Shoulder and elbow of our robot arm each have a gear on one side and a ball bearing on the other. This part carries the bearing, and the wiring passes through its middle. One design serves both joints, so we need 3,000 a year.

Take the face against which the bearing's inner ring rests as z = 0, with plus outward. The bearing is a 6810, 50 × 65 × 7 mm. The fixed cheek around it begins at z = −1. The moving casting offers a flat at z = −9 in a 95 mm recess, a 74 mm bore behind it, and four M4 threads on an 82 mm circle, at 45°, 135°, 225° and 315°.

On the inner side two cable brackets are fixed with M4 screws, 27 mm from the axis. One is at 0°, and the other at 120° in the shoulder and −95° in the elbow. The leg of this other one, 12 mm wide, passes out through the middle of the part, 18.5 to 20 mm from the axis. Leave at least 38 mm free for the wiring.

The bearing may press with 4 kN from any side.

The part is round and needs a true journal, so I turn it from C45 tube, grind the fits and blacken it.

The journal is 50 mm with a k5 fit. A 42 mm bore leaves a 4 mm wall and a wide way for the wiring. The bracket's leg needs 41.8 mm of it, and leaves 39.5 mm free beside it. Strength is no issue: 4 kN at the middle of the bearing bends the wall with 14 N m, or about 2 MPa. Shear counts for more in so short a stub: on the wall's 578 mm² it is 7 MPa on average and 14 MPa at most, which C45 bears easily.

A 94 mm flange, 7 mm thick, lies in the recess. It ends at z = −2, which keeps it 1 mm off the fixed cheek. A ring behind it, 4 mm long, enters the 74 mm bore and centres the stub, so the four M4 screws don't have to locate it. Their heads are sunk in counterbores, with 2.8 mm of steel below.

The back has three M4 threads for the brackets, at 0°, 120° and −95°, so that the same piece fits either joint. They are blind, which keeps the outer face closed. Their core holes end 0.6 mm below it, so they need a flat-bottomed drill; the point of a common one would break through.

The part in CadQuery (millimetres):

```python
"""Bearing stub."""

import math
import cadquery as cq

STUB_D = 94
STUB_PCD = 82
STUB_PILOT = (74, 68, 4)
SUPPORT = (50, 65, 7)
TIE_R = 27
LOOP_ANGLE = {2: 120, 3: -95}
PLAY = 0.02  # of a ground pilot in its H7 bore
CLEARANCE = {2.5: 2.9, 3: 3.4, 4: 4.5, 5: 5.5, 6: 6.6, 8: 9}
COUNTERBORE = {2.5: 5, 3: 6, 4: 8, 5: 10, 6: 11, 8: 14}
PITCH = {2.5: 0.45, 3: 0.5, 4: 0.7, 5: 0.8, 6: 1, 8: 1.25, 10: 1.5, 14: 1, 16: 1, 52: 0.75}


def circle_of(pcd, angles):
    """Places on a bolt circle: at those angles, or so many evenly spaced and straddling x."""
    if isinstance(angles, int):
        angles = [(k + 0.5) * 360 / angles for k in range(angles)]
    return [(pcd / 2 * math.cos(math.radians(a)), pcd / 2 * math.sin(math.radians(a))) for a in angles]


TAP_RUN_OUT = 2  # pitches


def stub_profile(d, flange, shoulder, bearing, bore, pilot):
    """z = 0 is the shoulder that the bearing's inner ring lies against; the journal is k5. A pilot ring behind the flange centres it."""
    r, end, back = bearing[0] / 2 + 0.005, bearing[2] + 0.5, -shoulder - flange
    outside, inside, tip = (pilot[0] - PLAY) / 2, pilot[1] / 2, back - pilot[2]
    ring = [(inside, back), (inside, tip), (pilot[0] / 2 - 0.8, tip), (outside, tip + 0.8), (outside, back)]
    nose = [(bore / 2 + 1, end), (bore / 2, end - 1)]
    return [(bore / 2 + 1, back), *ring, (d / 2 - 0.5, back), (d / 2, back + 0.5), (d / 2, -shoulder), (bearing[0] / 2 + 1.5, -shoulder), (bearing[0] / 2 + 1.5, 0),
            (r, 0), (r, end - 0.5), (r - 0.5, end), *nose, (bore / 2, back + 1)]


STUB_PROFILE = stub_profile(STUB_D, 7, 2, SUPPORT, 42, STUB_PILOT)

stub = cq.Workplane("XZ").polyline(STUB_PROFILE).close().revolve(360, (0, 0, 0), (0, 1, 0))

# counterbored screw holes, from the front of the flange
stub = (
    stub.copyWorkplane(cq.Workplane("XY", origin=(0, 0, -2)))
    .pushPoints(circle_of(STUB_PCD, 4))
    .cboreHole(CLEARANCE[4], COUNTERBORE[4], 6.2 - 2)
)

# tapped holes, from the back of the flange
ties = cq.Workplane("XY", origin=(0, 0, -9)).pushPoints(circle_of(2 * TIE_R, (0, *LOOP_ANGLE.values())))
threads = ties.circle(4 / 2).extrude(5, combine=False)
cores = ties.circle((4 - PITCH[4]) / 2).extrude(5 + TAP_RUN_OUT * PITCH[4], combine=False)

result = stub.cut(threads).cut(cores)
```
